A centrifuge may run only with its lid shut. This part carries the lid's movement down to a switch. We need 20,000 a year. Heights are from the lower end of the upright ABS sleeve that guides it.

- Sleeve: about 15 mm long, with a slot of 8.5 × 2.9 mm at the top and 8.75 × 3.15 mm at the bottom. Its lower end face is 11.6 × 6 mm.
- A keyway in one broad side, 1.6 mm wide, runs from the lower end up to +5.5 mm.
- Lid: the latched rim crosses the slot's axis at +16.1 mm. Seen from the keyway's side, it rises to the right by 0.6 mm per mm.
- Switch: its 4 × 3 mm button stands at -2.8 mm when free, trips after 1.0 mm and has 3.2 mm of travel. The latched lid must hold it 2.2 mm down.
- The button's 1.5 N spring alone returns the part.
- It is fitted from below, must not come out at the top, and must not go in turned round.
- Spills and 70% ethanol run down it.

The length follows from the latched position. The rim is then at +16.1 mm and the button at -2.8 - 2.2 = -5.0 mm, so the part measures 21.1 mm on its axis.

It is a flat blade, 8 × 2.4 mm, with at least 0.2 mm of play a side in the slot. Its top slopes by 0.6, like the rim, so the lid bears along it and not on one corner. That slope also pushes the blade sideways, with 1.5 × 0.6 = 0.9 N. I therefore choose acetal, which slides on ABS without grease. The part weighs well under 1 g, so the switch's spring lifts it easily.

The foot is 11.6 mm wide. Its shoulders meet the sleeve's end and keep the blade from coming out at the top.

Turned round, the tall end would meet the low part of the rim about 4 mm too early, more than the switch's whole travel. A key 1.2 mm wide and 5 mm high prevents that: it enters only the keyway.

The outline is drawn in one plane, so it is injection moulded lying flat, without slides.

CAD program (build123d, mm):

```python
"""Plunger. Its origin is at the shoulder that meets the sleeve."""

from math import radians, tan
from build123d import *

draft = 0.7
plunger_w = 8
plunger_t = 2.4
plunger_top = 58.3
plunger_slope = 0.6
sleeve_z, key_w, key_h = 40, 1.2, 5
switch_z = 24
switch_h = 10
switch_stroke = 3.2


def pad(at, w, l, z0, z1, taper=draft, turn=0):
    """A drafted rib or pocket: w by l at z0, wider toward z1."""
    h = abs(z1 - z0)
    grow = h * tan(radians(taper))
    wedge = Solid.make_wedge(w, h, l, -grow, -grow, w + grow, l + grow) if taper else Solid.make_box(w, h, l)
    return Pos(*at, z0) * Rot(Z=turn) * Rot(X=90 if z1 > z0 else -90) * Pos(-w / 2, 0, -l / 2) * wedge


h, w, foot = plunger_top - sleeve_z, plunger_w / 2, switch_z + switch_h + switch_stroke - sleeve_z
with BuildPart() as plunger:
    with BuildSketch(Plane.XZ) as side:
        Polygon((-w - 1.8, foot), (w + 1.8, foot), (w + 1.8, 0), (w, 0), (w, h - plunger_slope * w), (-w, h + plunger_slope * w), (-w, 0), (-w - 1.8, 0), align=None)
        fillet(side.vertices().sort_by(Axis.Y)[-2:], 0.6)
    extrude(amount=plunger_t / 2, both=True)
    add(pad((0, plunger_t / 2), key_w, plunger_t, 0, key_h, 0))  # a key, so that it goes in one way only

result = plunger.part
```
